- Holds one disposable fibre tip and brings light to it. Sixteen work side by side, 9 mm apart.
- Datum: the underside of the block that guides it, up positive.
- Guide bore: 5 mm, from 0 to 14 mm.
- Backing plate: underside at 26 mm, 10 mm thick, with 5.3 mm holes. It stops the picker after 2 mm of upward travel.
- A coil spring, 7.6 mm outside, 0.6 mm wire, 10 mm long as fitted, presses the picker down from that plate with 7 to 9 N.
- Ejector plate: 3 mm thick, rests under the block and moves down 9 mm. Its holes are 4.9 mm.
- Tip hub: 6 mm outside, bore 3.1 mm and 5.6 mm deep, with a sprung lip of 2.92 mm. Its mouth seats at -5.5 mm.
- Two fibre legs, 1.5 mm each, come from above; their bare ends share a 1.6 mm hole at the lower face, which is polished.
- Worst push: 30 N upward.
- 2,400 a year.

Everything is round and on one axis, so this is a bar-turned part, drilled from both ends. Stainless 303 machines easily and takes the polishing with the fibres in place.

From below: a 3 mm nose, 5.5 mm long, grips in the hub's lip and ends 0.1 mm short of its floor, so the polished face never touches. The 4.4 mm neck is the hub's seat, and lets the ejector slide past with 0.25 mm a side. The shank is 4.97 mm in the 5 mm bore.

A 7.8 mm collar rests on the block and carries the spring, and leaves 1.2 mm to the next picker. Above it, a 6 mm guide centres the spring and ends at 24 mm, so its shoulder meets the backing plate after 2 mm. The spring takes 9 N of the 30 N, and that shoulder the rest. The 3.2 mm upper bore takes both legs side by side and narrows to 1.6 mm just above the neck.

The model, in CadQuery:

```python
"""Picker."""

import cadquery as cq

HEAD_BLOCK = (30, 142, 14)
PICKER_NOSE, PICKER_NECK, PICKER_SHANK, PICKER_BORES = (3, 5.5), (4.4, 5.5), 5, (1.6, 3.2)  # a hub seats on the neck, 0.1 short of the polished face
PICKER_COLLAR, PICKER_SPRING, PICKER_TRAVEL, PICKER_TOP = (7.8, 2), (7.6, 0.6, 10), 2, 35
KEEPER_RISE = PICKER_COLLAR[1] + PICKER_SPRING[2]


def turned(*profile):
    """A solid of revolution about z, from (diameter, z) points."""
    return (
        cq.Workplane("XZ")
        .polyline([(d / 2, z) for d, z in profile])
        .close()
        .revolve(360, (0, 0, 0), (0, 1, 0))
    )


def make_picker():  # the two legs of a fibre channel are bonded into its bore and polished with the nose
    (nose, reach), (neck, drop), (collar, thick), (narrow, wide) = PICKER_NOSE, PICKER_NECK, PICKER_COLLAR, PICKER_BORES
    shank, seat, face, guide = PICKER_SHANK - 0.03, HEAD_BLOCK[2], -drop - reach, PICKER_SPRING[0] - 2 * PICKER_SPRING[1] - 0.4
    stop = seat + KEEPER_RISE - PICKER_TRAVEL
    return turned((narrow, face), (nose - 0.6, face), (nose, face + 0.6), (nose, -drop), (neck, -drop), (neck, 0), (shank, 0.5), (shank, seat), (collar, seat),
                  (collar, seat + thick), (guide, seat + thick), (guide, stop), (shank, stop), (shank, PICKER_TOP - 0.3), (shank - 0.6, PICKER_TOP),
                  (wide, PICKER_TOP), (wide, 3), (narrow, 2.4))


result = make_picker()
```
